A split-core current transformer closes round a busbar in two U-shaped halves. This is one corner of the lower half's casing, which is built up from short sections and filled with liquid epoxy from the back. Sizes run from the outer corner (x along the yoke, z up the leg) and back from the front face.

- Limbs: 25 mm wide, 32 mm deep.
- Adjoining sections butt at x = 41.6 and z = 41.6. Their inside rebates are 1.5 mm deep and leave 1.05 mm of side wall and 1.0 mm of front.
- Two staples bridge each seam, flush in the rear rim: 10 x 3 x 2.2 mm, prongs 1.6 x 1 x 7 mm, 4.1 mm either side of 41.
- Steel core: starts at x = 9, z = 8, and 7.5 mm behind the front.
- A 9 x 2 mm tie passes front to back outside the core, carrying up to 52 N (5 x 1.06 kg).
- Indoors, -12 to +45 °C; V-0.
- 20,000 a year.

The corner must locate its neighbours, hold liquid resin and let a tie through clear of the core. It is an injection-moulded tray in PC-ABS V0, which takes solvent cement. Its back is open for the pour and for the mould's core.

The 2.2 mm side walls thin to a 1.1 mm lip at each end. The lip enters the rebate by 1.4 mm, with 0.05 mm round it for cement. Notches and grooves in the rim take the staples. Two studs stand 5.4 mm above the 2.1 mm front and hold the core at 7.5 mm, so resin can run under it.

The tie slot is 14 x 2.6 mm at both faces and narrows to 13.7 x 2.3 mm midway, so each mould half draws its own end. A wall of at least 1.5 mm keeps resin out. The outer wall is about 1.3 mm just behind the rounded front edge. As a simple beam it sees (52 x 14 / 4) / (32 x 1.3² / 6) = 20 MPa.

The front carries a shallow L-shaped groove.

The part in build123d (millimetres):

```python
"""Lower corner left."""

import math
from functools import cache
from build123d import *

LIMB, DEPTH = 25, 32
WALL, FLOOR, DRAFT = 2.2, 2.1, 0.5
CORNER, OUTER_R, WINDOW_R, EDGE_R = 41, 12, 10, 1
SHORT_SPAN = 20
LONG_SPAN = 30
UPPER_COLLAR = 11
GROOVE_W = 1.2
GROOVE_DEEP = 0.5
PANEL_INSET, PANEL_END, PANEL_DEEP = 5.1, 4, 0.5
PANEL_OUTER_R, PANEL_INNER_R, PANEL_END_R = 8, 11.5, 4
SLOT_X, SLOT_Z, SLOT_W, SLOT_H, SLOT_R, SLOT_WALL = 22, 2.9, 14, 2.6, 0.5, 1.5
KEY_L, KEY_H, PLAY = 10, 3, 0.1
PRONG_X, PRONG_W, PRONG_T, PRONG_L = 4.1, 1.6, 1, 7
LIP_L = 1.4
BUTT = GROOVE_W / 2  # trays meet at the edge of a groove
STUD_D, STUDS = 2.4, [(20, 13), (13.5, 36)]  # the core rests on these
SPAN = LONG_SPAN + 2 * SHORT_SPAN
HALF_L = SPAN / 2 + CORNER
UPPER_H = CORNER + UPPER_COLLAR
MID = DEPTH / 2
LEAN = math.tan(math.radians(DRAFT))
POCKET_X = 14.5
POCKET_Z = 12
POCKET_BEVEL = 5.2
POCKET_WALL = 2
CORE_W, CORE_Y = 18, 16.5
REAR = Plane.XZ.offset(-DEPTH)
FROM_START = (Align.CENTER, Align.MIN)


def limb_section(inset, front):
    """Across a limb, with its draft: inset from both walls, from y = front to the rim."""
    half = LIMB / 2 - inset
    narrow = half - LEAN * (DEPTH - front)
    with BuildSketch() as section:
        Polygon((front, -narrow), (DEPTH, -half), (DEPTH, half), (front, narrow), align=None)
        fillet(section.vertices().group_by(Axis.X)[0], EDGE_R)
    return section.sketch


def half_outline(inset):
    """The U of a half at the rim, with its legs left long."""
    with BuildSketch() as outline:
        with Locations((0, inset)):
            RectangleRounded(2 * (HALF_L - inset), 4 * CORNER, OUTER_R - inset, align=FROM_START)
        with Locations((0, LIMB - inset)):
            RectangleRounded(2 * (HALF_L - LIMB + inset), 4 * CORNER, WINDOW_R + inset, align=FROM_START, mode=Mode.SUBTRACT)
        Rectangle(4 * HALF_L, UPPER_H + LIMB / 2, align=FROM_START, mode=Mode.INTERSECT)
    return outline.sketch


def pocket_outline(grow=0, bevel=POCKET_BEVEL):
    """Only for upper corners, which have a pocket for a cap: its outline from the front, measured from the housing's outer corner."""
    x, z = POCKET_X + grow, POCKET_Z + grow
    with BuildSketch() as outline:
        Polygon((-WALL, -WALL), (x, -WALL), (x, z - bevel), (x - bevel, z), (-WALL, z), align=None)
    return outline.sketch


@cache
def groove():
    """Cutter for the groove that runs round a limb at each seam."""
    with BuildPart() as cutter:
        with BuildSketch(Plane.YZ):
            add(limb_section(-GROOVE_DEEP, -GROOVE_DEEP))
            add(limb_section(GROOVE_DEEP, GROOVE_DEEP), mode=Mode.SUBTRACT)
        extrude(amount=GROOVE_W, both=True)
        with BuildSketch(Plane.XZ.offset(GROOVE_DEEP)):
            Rectangle(GROOVE_W, 2 * LIMB)
        extrude(amount=-DEPTH - 2 * GROOVE_DEEP, taper=DRAFT, mode=Mode.INTERSECT)
    return cutter.part


@cache
def lip_end():
    """Cutter for a tray's end, with +x outward: it leaves the seam's groove, and past that a lip round the inside."""
    with BuildPart() as cutter:
        Box(2 * (BUTT + LIP_L), 3 * DEPTH, LIMB + WALL, align=(Align.MIN, Align.CENTER, Align.CENTER))
        for wall, floor, length in (GROOVE_DEEP, GROOVE_DEEP, BUTT), (WALL / 2, FLOOR / 2, BUTT + LIP_L):
            with BuildSketch(Plane.YZ):
                add(limb_section(wall, floor))
            extrude(amount=length, mode=Mode.SUBTRACT)
        add(groove())
    return cutter.part


KEY_PLACES = [Pos(0, DEPTH, -LIMB / 2), Pos(0, DEPTH, LIMB / 2) * Rot(0, 180, 0)]


@cache
def key_seats():
    """Cutter for the two keys of a seam: a notch in each rim, and grooves for the prongs."""
    with BuildPart() as seat:
        with BuildSketch(Plane.XZ):
            with Locations((0, WALL / 2)):
                Rectangle(KEY_L + 2 * PLAY, 2 * WALL)
        extrude(amount=KEY_H)
        with BuildSketch(Plane.XZ.offset(KEY_H)):
            with Locations((-PRONG_X, WALL), (PRONG_X, WALL)):
                Rectangle(PRONG_W + 3 * PLAY, 2 * (PRONG_T + PLAY))
        extrude(amount=PRONG_L + PLAY, taper=DRAFT)
    return [place * seat.part for place in KEY_PLACES]


@cache
def resin_room(upper):
    """The inside of a half's tray, less the walls round the cap pockets or foot slots, and the core's studs."""
    with BuildPart() as room:
        with BuildSketch(REAR):
            add(half_outline(WALL))
            with BuildSketch(mode=Mode.PRIVATE) as lump:
                with Locations((-HALF_L, 0)):
                    if upper:
                        add(pocket_outline(POCKET_WALL, POCKET_BEVEL + POCKET_WALL / 2))
                    else:
                        with Locations((SLOT_X, 0)):
                            RectangleRounded(SLOT_W + 2 * SLOT_WALL, 2 * (SLOT_Z + SLOT_WALL) + SLOT_H, SLOT_WALL)
                mirror(about=Plane.YZ)
            add(lump.sketch, mode=Mode.SUBTRACT)
        extrude(amount=DEPTH - FLOOR)
        draft([f for f in room.faces() if abs(f.normal_at().Y) < 0.5], REAR, DRAFT)
        fillet(room.faces().sort_by(Axis.Y)[0].edges(), EDGE_R)
        with BuildSketch(Plane.XZ.offset(CORE_W / 2 - CORE_Y)):
            with Locations([(side * (HALF_L - x), z) for x, z in STUDS for side in (-1, 1)]):
                Circle(STUD_D / 2)
        extrude(amount=CORE_Y - CORE_W / 2, taper=-2, mode=Mode.SUBTRACT)
    return room.part


def panel_outline():
    """The outer edge of the L-shaped groove on a corner's front."""
    near, far, end = PANEL_INSET, LIMB - PANEL_INSET, CORNER - PANEL_END
    corners = [(near, near), (end, near), (end, far), (far, far), (far, end), (near, end)]
    with BuildSketch() as panel:
        Polygon(*corners, align=None)
        for spot, radius in zip(corners, [PANEL_OUTER_R, PANEL_END_R, PANEL_END_R, PANEL_INNER_R, PANEL_END_R, PANEL_END_R]):
            fillet(panel.vertices().sort_by_distance(spot)[0], radius)
    return panel.sketch


CORNER_SEAMS = [Pos(CORNER, 0, LIMB / 2), Pos(LIMB / 2, 0, CORNER) * Rot(0, -90, 0)]


def corner_tray(upper):
    """A corner about its outer edge: the yoke runs along x, the leg along z."""
    with BuildPart() as tray:
        with BuildSketch(REAR):
            with Locations((HALF_L, 0)):
                add(half_outline(0))
        extrude(amount=DEPTH)
        draft([f for f in tray.faces() if abs(f.normal_at().Y) < 0.5], REAR, DRAFT)
        fillet(tray.faces().sort_by(Axis.Y)[0].edges(), EDGE_R)
        add(Pos(HALF_L, 0, 0) * resin_room(upper), mode=Mode.SUBTRACT)
        Box(2 * (CORNER + BUTT + LIP_L), 4 * DEPTH, 2 * (CORNER + BUTT + LIP_L), mode=Mode.INTERSECT)
        with Locations(CORNER_SEAMS):
            add([lip_end(), *key_seats()], mode=Mode.SUBTRACT)
        with BuildSketch(Plane.XZ):
            add(panel_outline())
            add(offset(panel_outline(), -GROOVE_W, mode=Mode.PRIVATE), mode=Mode.SUBTRACT)
        extrude(amount=-PANEL_DEEP, mode=Mode.SUBTRACT)
    return tray.part


@cache
def foot_slot():
    """Cutter for the slot of a mounting foot or tie, drafted from both faces."""
    with BuildPart() as cutter:
        with BuildSketch(REAR):
            with Locations((SLOT_X, SLOT_Z)):
                RectangleRounded(SLOT_W, SLOT_H, SLOT_R)
        extrude(amount=MID, taper=DRAFT)
        mirror(about=Plane.XZ.offset(-MID))
    return cutter.part


@cache
def make_lower_corner_left():
    with BuildPart() as corner:
        add(corner_tray(False))
        add(foot_slot(), mode=Mode.SUBTRACT)
    return corner.part


result = make_lower_corner_left()
```
